- Two ring-shaped electromagnets hold a pump rotor's height by pulling on this disc from above and below.
- Datum: a shoulder on the vertical shaft, 19.7 mm in diameter, measured downward. The shaft below it is 15.99 mm thick; an M12 × 1 thread starts at 28.3 mm and takes a nut.
- Magnet faces at 19.8 and 28.8 mm, each to have a 0.5 mm gap. Inner poles run from radius 16.5 to 24 mm, outer poles from 34 mm outward.
- A fixed ring of 79 mm bore surrounds the disc. The shaft can move 0.25 mm sideways.
- A touchdown bearing's inner ring, 20 mm bore and about 25 mm outside, lies 0.2 mm above the shoulder. It must stop the rotor if thrown upward. A shim of 26 mm bore lies just under the bearing.
- Pull of 188 N, twice the rotor's weight; 27,000 rpm.
- The rotor's lower balancing plane is here.
- Yearly need: 500.

The disc has to close the field of both magnets and still survive 27,000 rpm. A radius of 38 mm puts π(38² − 34²) = 905 mm² over the outer pole, close to the inner pole's 954 mm². It clears the surrounding ring by 1.5 mm. At radius 24 the 8 mm thickness gives the flux 2π × 24 × 8 = 1,206 mm², so the disc is no bottleneck.

The field is nearly even all round, so solid steel will do and the piece is simply turned. Spin stress at the bore is about 0.825ρω²(R² + 0.21r²) = 75 MPa.

A 24 mm hub reaches up to the shoulder. Its rim overlaps the bearing's inner ring by 2 mm and stops an upward throw. The shoulder bears on only 104 mm²; a 20 kN clamp would press 193 MPa there, close to mild steel's yield, hence heat-treated 42CrMo4. Bore and clamped faces are ground, so that the disc runs true. Six M3 holes in the rim take balancing weights.

CAD program (build123d, mm):

```python
"""Thrust disc. Its underside lies on z = 0 and z points up; the shaft's shoulder is at z = 28.3."""

from collections import namedtuple
from build123d import *

PITCH = {3: 0.5, 4: 0.7, 5: 0.8, 6: 1, 8: 1.25, 10: 1.5, 12: 1.75}
Screws = namedtuple("Screws", "m length r angles")


def spaced(count, start=0):
    return [start + 360 * k / count for k in range(count)]


DISC_TRIM = Screws(3, 4, 0, spaced(6))
AXIAL_GAP = 0.5
TOUCH_END = 0.2
DISC_R, DISC_T, DISC_BORE_R, DISC_HUB_R = 38, 8, 8, 12
COLUMN_Z = 88
SHIM = (13, 18.5, 1)
FOOT_T = 8
YOKE_H = 19
YOKE_TOP = COLUMN_Z - FOOT_T
YOKE_Z = YOKE_TOP - YOKE_H
DISC_Z = YOKE_Z - AXIAL_GAP - DISC_T


def radial(a, r, z):
    """A place whose z points away from the axis and whose y points up."""
    return Rot(0, 0, a) * Pos(0, -r, z) * Rot(90, 0, 0)


def tap_depths(m, thread):
    """Depth of the full thread and of the core drill's full diameter."""
    return thread, thread + 2 * PITCH[m]


def section(outside, inside=None):
    """The half section of a turned piece, solid if it has no inside profile."""
    points = outside + (inside or [(0, outside[0][1]), (0, outside[-1][1])])[::-1]
    with BuildSketch() as sketch:
        with BuildLine():
            Polyline([p[:2] for p in points], close=True)
        make_face()
        for r, z, radius in [p for p in points if len(p) == 3]:
            fillet(sketch.vertices().sort_by_distance((r, z, 0))[0], radius)
    return Plane.XZ * sketch.sketch.face()


def straight(r, z0, z1):
    return [(r, z0), (r, z1)]


def blind_hole(d, depth):
    """Profile of a drilled hole under z = 0."""
    return [(0, -depth - 0.3 * d), (d / 2, -depth)]


def tapped_hole(m, thread):
    """A blind tapped hole under z = 0, to be subtracted."""
    core, (thread, drilled) = m - PITCH[m], tap_depths(m, thread)
    return Solid.revolve(section(blind_hole(core, drilled) + [(core / 2, -thread), (m / 2, -thread), (m / 2, 0)], [(0, 0)]), 360, Axis.Z)


PAIR_Z = YOKE_TOP + SHIM[2]
DISC_TOP = PAIR_Z - TOUCH_END
DISC_OUTSIDE = straight(DISC_R, 0, DISC_T) + straight(DISC_HUB_R, DISC_T, DISC_TOP - DISC_Z)
DISC_INSIDE = straight(DISC_BORE_R, 0, DISC_TOP - DISC_Z)
DISC_TAPS = [radial(a, DISC_R, DISC_T / 2) for a in DISC_TRIM.angles]

with BuildPart() as disc:
    revolve(section(DISC_OUTSIDE, DISC_INSIDE), Axis.Z)
    with Locations(DISC_TAPS):
        add(tapped_hole(DISC_TRIM.m, DISC_TRIM.length), mode=Mode.SUBTRACT)

result = disc.part
```
